- Base for a six-axis arm on top of a robot's cabinet, just under a thin lid.
- Datum: the arm's axis, x to the rear.
- Arm foot: 188 mm across, stands on the top face. Four M10 × 30 screws on a 156 circle at 45° reach 15 mm in. Two 6 mm pins at (0, ±88) locate it.
- Two steel cross members at x −98.5 and +193, each with M8 threads at y ±105. They are welded in at the height this part needs.
- Cable glands with 9 mm of thread: M16 at (112, 110), M20 at (104, −72).
- Room: to x −113.5 in front and y ±172.
- Peak moment 204 N m. The arm's tip, 950 mm out, may move 1 mm through this part's bending.
- 50 a year.

Stiffness decides here. I saw the plate from 6061-T6, 320 × 260 × 20. The moment acts 98.5 mm from one cross member and 193 from the other, so the foot tilts by M(a³ + b³) / (3EIL²) = 204,000 × 8.14 × 10⁶ / (3 × 69,000 × 173,000 × 291.5²) = 0.00055 rad. That is 0.5 mm at the tip. A 10 mm plate would give eight times as much and fail.

The thickness also gives every thread its length: 15 mm for the M10 screws, and more than the glands need, so no nuts are wanted below. The four M8 screws are countersunk, because the lid lies flat on the plate. The pin holes are reamed 9 deep, and the pins are pressed in.

All holes are drilled square to one face in a jig, so at this number there's no need for a milling program.

CAD program (build123d, mm):

```python
"""Arm plate. Under the lid. The origin is on the floor under the robot's middle: the arm's axis is at x = -300, the plate's top at z = 643."""

from typing import NamedTuple
from build123d import *

DOWN = (Align.CENTER, Align.CENTER, Align.MAX)
PITCH = {2: 0.4, 3: 0.5, 4: 0.7, 5: 0.8, 6: 1, 8: 1.25, 10: 1.5, 12: 1.5, 16: 1.5, 20: 1.5}  # from 12 on, the fine threads of cable glands
CLEAR = {2: 2.4, 3: 3.4, 4: 4.5, 5: 5.5, 6: 6.6, 8: 9, 10: 11}
ARM_X = -300
FOOT_PCD = 156
FOOT_SOCKET, FOOT_DOWELS = (86, 24), 176  # its face from the axis, its height; the dowels' circle
ARM_PLUG = (20, 26, 45)
ISO_DOWEL = 6
LID_GLAND = (20, 9, 25, 26, 13)
LENGTH = 890
WIDTH = 580
TUBE = 30
LID_Z = 643
SKIN_T = 1.5
SEAM_X = -116
SEAM_POST_X = SEAM_X + 9
INSIDE_L, INSIDE_W = LENGTH - 2 * SKIN_T, WIDTH - 2 * SKIN_T  # the frame
SIDE_RAIL = INSIDE_L - 2 * TUBE
END_RAIL = INSIDE_W - 2 * TUBE
ARM_PLATE = (320, 260, 20)
ARM_PLATE_Y = 105
CORNER_POSTS = (SIDE_RAIL - TUBE, END_RAIL - TUBE)
ARM_BARS = (-CORNER_POSTS[0] / 2, SEAM_POST_X)
ARM_CABLE, LAMP_CABLE = (ARM_X + FOOT_SOCKET[0] + ARM_PLUG[1], 110), (-196, -72)


def outline(*corners, plane=Plane.XY):
    """A closed outline. A third number chamfers that corner, or rounds it if negative."""
    turn = sum(a[0] * b[1] - a[1] * b[0] for a, b in zip(corners, corners[1:] + corners[:1]))
    with BuildSketch(plane) as sketch:
        Polygon(*[c[:2] for c in corners[::1 if turn > 0 else -1]], align=None)
        for u, v, size in (c for c in corners if len(c) == 3):
            corner = sketch.vertices().sort_by_distance((u, v, 0))[0]
            chamfer(corner, size) if size > 0 else fillet(corner, -size)
    return sketch.sketch


def profile(*steps):
    """Half section of a round piece, from (diameter, z) steps."""
    return outline(*[(d / 2, *rest) for d, *rest in steps], plane=Plane.XZ)


def facing(point, way):
    """A place on a face, with z out of it."""
    return Plane(point, z_dir=way).location


def on_face(points, z, way=1):
    return [facing((x, y, z), (0, 0, way)) for x, y in points]


def on_circle(d, n, z, way=1, start=0):
    return [Rot(0, 0, start + 360 * k / n) * facing((d / 2, 0, z), (0, 0, way)) for k in range(n)]


class Holes(NamedTuple):
    """Like holes, drilled against the z of their places."""

    places: list
    d: float
    depth: float  # at full diameter
    tap: int = 0
    thread: float = 0
    bore: tuple = ()  # counterbore: diameter, depth
    sink: float = 0  # countersink, 90 degrees
    ream: bool = False


def tapped(places, m, thread, through=False):
    return Holes(places, round(m - PITCH[m], 2), thread + (0 if through else 3 * PITCH[m]), m, thread)


def drill(*patterns):
    """Cuts holes, with their drill points, into the piece that is being built. Threads stand at the major diameter."""
    for h in patterns:
        mouth = [(h.d, 0.5)]
        if h.tap:
            mouth = [(h.tap, 0.5), (h.tap, -h.thread), (h.d, -h.thread)][:3 if h.thread < h.depth else 2]
        elif h.bore:
            mouth = [(h.bore[0], 0.5), (h.bore[0], -h.bore[1]), (h.d, -h.bore[1])]
        elif h.sink:
            mouth = [(h.sink + 1, 0.5), (h.d, (h.d - h.sink) / 2)]
        with BuildPart(mode=Mode.PRIVATE) as tool:
            revolve(profile((0, 0.5), *mouth, (h.d, -h.depth), (0, -h.depth - 0.3 * h.d)), Axis.Z)
        with Locations(*h.places):
            add(tool.part, mode=Mode.SUBTRACT)


def foot_bolts(z):
    return on_circle(FOOT_PCD, 4, z, start=45)


def foot_dowels(z, way=1):
    return on_circle(FOOT_DOWELS, 2, z, way, 90)


ARM_PLATE_SCREWS = [(x, way * ARM_PLATE_Y) for x in ARM_BARS for way in (-1, 1)]
ARM_PLATE_X = sum(ARM_BARS) / 2


def arm_plate_holes():
    t = ARM_PLATE[2]
    return [Holes(on_face(ARM_PLATE_SCREWS, LID_Z), CLEAR[8], t + 0.5, sink=2.24 * 8 + 0.6), tapped([Pos(ARM_X, 0) * p for p in foot_bolts(LID_Z)], 10, t + 0.5, True),
            tapped(on_face([ARM_CABLE], LID_Z), 16, t + 0.5, True), tapped(on_face([LAMP_CABLE], LID_Z), LID_GLAND[0], t + 0.5, True),
            Holes([Pos(ARM_X, 0) * p for p in foot_dowels(LID_Z)], ISO_DOWEL, 9, ream=True)]


with BuildPart() as plate:
    with Locations((ARM_PLATE_X, 0, LID_Z)):
        Box(*ARM_PLATE, align=DOWN)
    drill(*arm_plate_holes())

result = plate.part
```
